When a robot's load plate rises out of its deck, fingers and dirt must not get at the belt and screws below. This part travels with the steel load plate and closes that gap all round, over a stroke of 60 mm. The plate's underside moves between 4 and 64 mm above the deck's top; the deck has a round opening of 342 mm on the lift's axis, and inside it stands a fixed disc of 318 mm. With the plate down, 88 mm is free between its underside and the frame, but only 76 mm at the front, over a limit switch that begins 160 mm from the lift's axis, and 79 mm at the rear, over a battery that begins 148 mm from it. The part bears no load beyond a knock from outside. Indoor use, 150 a year.

A ring between a 318 disc and a 342 opening has 12 mm to live in on each side. With a 2 mm wall and 332 outside, it keeps 5 mm to both.

Height follows from the stroke. At the top the gap is 64 mm, and 8 more keep the lower edge inside the deck, so no slot opens: 72 mm. At the bottom, 16 mm remains above the frame, 7 mm above the battery, and 4 mm above the limit switch.

I make it from a laser-cut strip of S235, rolled and welded shut at one seam. Steel lets it be welded to the load plate. A rolled ring is never quite round, so six small tabs stand up from its edge, 5 mm high and 60 degrees apart. They go into holes in the load plate, which pull the ring round and centre it, and are plug-welded there. No screws or flange are needed inside the narrow gap.

The part in FreeCAD (millimetres):

```python
"""Lift skirt."""

import FreeCAD as App
import Part
from FreeCAD import Vector

DECK_TOP = 258
RIM_T = 2
STROKE, RAISED = 60, 53
LOAD_Z = 315
DRUM_D = 332
SKIRT_SWEEP = 359.8
SKIRT_DIP = 8
DRUM_H = LOAD_Z + STROKE - RAISED - DECK_TOP + SKIRT_DIP  # fully raised, the skirt still dips into the deck
SKIRT_TABS, SKIRT_TAB_SWEEP, SKIRT_TAB_H = range(30, 360, 60), 2, 5


def outline(corners):
    """A polygon in the XZ plane."""
    points = [Vector(x, 0, z) for x, z in corners]
    return Part.Face(Part.makePolygon(points + points[:1]))


def make_lift_skirt():
    """It closes the lift all round and never leaves the deck's opening. Its tabs hold it round and centred, and are plug-welded in the load plate. z = 0 is its lower edge; DECK_TOP and LOAD_Z are heights above the floor."""
    r = DRUM_D / 2
    origin, axis = Vector(0, 0, 0), Vector(0, 0, 1)
    wall, tab = (outline([(r - RIM_T, low), (r, low), (r, high), (r - RIM_T, high)]) for low, high in ((0, DRUM_H), (DRUM_H, DRUM_H + SKIRT_TAB_H)))
    skirt = wall.revolve(origin, axis, SKIRT_SWEEP)
    tabs = []
    for angle in SKIRT_TABS:
        start = tab.rotated(origin, axis, angle - SKIRT_TAB_SWEEP / 2)
        tabs.append(start.revolve(origin, axis, SKIRT_TAB_SWEEP))
    return skirt.multiFuse(tabs).removeSplitter()


result = make_lift_skirt()
Part.show(result)
```
